Torque leaves a robot's shoulder joint through this part: 459 N m at peak, with as much again in bending. Let z = 0 be the plane of the outer screws, with z toward the reducer.

- Reducer ring: face at z = 14, 116 mm outside, 82.4 mm bore to centre on, twelve M6 threads on a 100 mm circle (0°, 30° and so on).
- Next arm member: a 141 mm bore from z = −7 to 9. Its 5 mm wall has twelve radial holes for countersunk M5 at z = 0, the first at 15°.
- Motor shaft: a ground nose 26 mm across, from z = 11 to 18, at up to 2,420 rpm. Grease must not follow it to the rear.
- Wire tube: its 20 mm end is held fast in your part, with a shoulder at z = 10.
- Keep clear of what turns past your part: the 8.5 mm heads of twelve M5 screws on a 132 mm circle, from z = 10 up, and inside the ring the reducer's flexspline, from z = 17 up.

Screws must go in from the open side at z = −7. Two per robot, so 300 a year.

Everything here is round and concentric, so the flange is turned; the screw seats are then counterbored on a mill and the radial threads cut in a jig. I choose 7075-T6, because the M5 threads in it carry reversing load.

The body is 140.88 mm across, 0.12 mm under the arm's bore. Twelve M5 screws share the load: 459/(0.0705 × 12) = 543 N each from torque and up to twice that from bending, together about 85 N/mm² of shear. The threads are 13 mm deep and lie midway between the M6 screws, so the holes don't meet.

On the reducer's side a 1.5 mm pilot of 82.36 mm centres the ring. Twelve M6 screws sit in 11 mm counterbores, 6.5 mm deep, with their heads below the face.

A 34 mm seat, 4 mm deep, takes a 26 x 34 x 4 lip seal for the shaft's nose, with a relief behind it. The tube is pressed 17 mm deep into a 19.96 mm bore, up to its shoulder.

CAD program (FreeCAD, mm):

```python
"""Shoulder output flange."""

import math
import FreeCAD as App
import Part
from FreeCAD import Vector

CLEAR = {3: 3.4, 4: 4.5, 5: 5.5, 6: 6.6, 8: 9}
PITCH = {2: 0.4, 3: 0.5, 4: 0.7, 5: 0.8, 6: 1, 8: 1.25}
COUNTERBORE = {3: 6.5, 4: 8, 5: 10, 6: 11, 8: 15}
RING_T = 2.5
LAP = 3
FIT = 0.02
SEAM_FIT = 0.06

r, width, screw, length, count, wall, deep = 78, 12, 5, 16, 12, 5, 1
nose = r - RING_T
socket = nose - wall
floor = -width / 2 - deep
tip = width / 2 + LAP

SEAL_RELIEF = 1.5
TUBE_TIGHT = 0.04

tail = (20, 27)
seal = (26, 34, 4)
gear_screw = 5
out_r, out_bolts, out_screw = 58, 50, 6
spline_r = 41
gear_z = tip + 1 + gear_screw
seal_z = gear_z + 0.5 - seal[2]

X = Vector(1, 0, 0)
Z = Vector(0, 0, 1)


def polar(r, angle, z=0):
    return Vector(r * math.cos(math.radians(angle)), r * math.sin(math.radians(angle)), z)


def circle_of(r, count, z):
    """Places on a bolt circle, facing down."""
    return [App.Placement(polar(r, 360 * k / count, z), App.Rotation(X, 180)) for k in range(count)]


def spokes_of(r, count, z=0, start=0):
    """Places round a cylinder, facing outward."""
    angles = [start + 360 * k / count for k in range(count)]
    return [App.Placement(polar(r, angle, z), App.Rotation(Z, polar(1, angle))) for angle in angles]


def section(*corners):
    """A closed outline; a third number at a corner is its chamfer."""
    points = []
    for before, here, after in zip(corners[-1:] + corners[:-1], corners, corners[1:] + corners[:1]):
        at = Vector(here[0], 0, here[1])
        if len(here) > 2:
            for side in (before, after):
                points.append(at + (Vector(side[0], 0, side[1]) - at).normalize() * here[2])
        else:
            points.append(at)
    return Part.Face(Part.makePolygon(points + points[:1]))


def turned(outline):
    """Revolves an outline of radius and height about z."""
    return Part.makeSolid(outline.revolve(Vector(0, 0, 0), Z, 360).Shells[0])


def drill(shape, places, d, depth, tap=False, blind=False, counterbore=None):
    """Holes that go down from each place: plain, tapped or counterbored (diameter, depth)."""
    core = d - PITCH[d] if tap else d
    drilled = depth + (3 * PITCH[d] if tap and blind else 0)
    if counterbore:
        mouth = [(counterbore[0] / 2, 0.5), (counterbore[0] / 2, -counterbore[1]), (d / 2, -counterbore[1])]
    else:
        mouth = [(d / 2, 0.5)]
    end = [(d / 2, -depth)]
    if blind:
        if tap:
            end.append((core / 2, -depth))
            end.append((core / 2, -drilled))
        end.append((0, -drilled - 0.3 * core))
    else:
        end.append((0, -depth))
    hole = turned(section((0, mouth[0][1]), *mouth, *end))
    return shape.cut([hole.transformed(place.toMatrix()) for place in places])


def output_section():
    face, bore, pilot = gear_z - 1, (tail[0] - TUBE_TIGHT) / 2, spline_r + 0.2 - FIT
    relief, seat, relief_z = seal[0] / 2 + 1, seal[1] / 2, seal_z - SEAL_RELIEF
    return section((bore, floor, 0.5), (socket - SEAM_FIT, floor, 0.6), (socket - SEAM_FIT, tip), (out_r, tip), (out_r, face),
                   (pilot, face), (pilot, face + 1.5, 0.3), (seat, face + 1.5, 0.5), (seat, seal_z), (relief, seal_z),
                   (relief, relief_z), (bore, relief_z, 0.4))


flange = turned(output_section())
flange = drill(flange, circle_of(out_bolts, count, floor), CLEAR[out_screw], gear_z - floor,
               counterbore=(COUNTERBORE[out_screw], out_screw + 0.5))
flange = drill(flange, spokes_of(socket - SEAM_FIT, count, start=180 / count), screw, length - (nose - socket) + 2,
               tap=True, blind=True)

result = flange
Part.show(result)
```
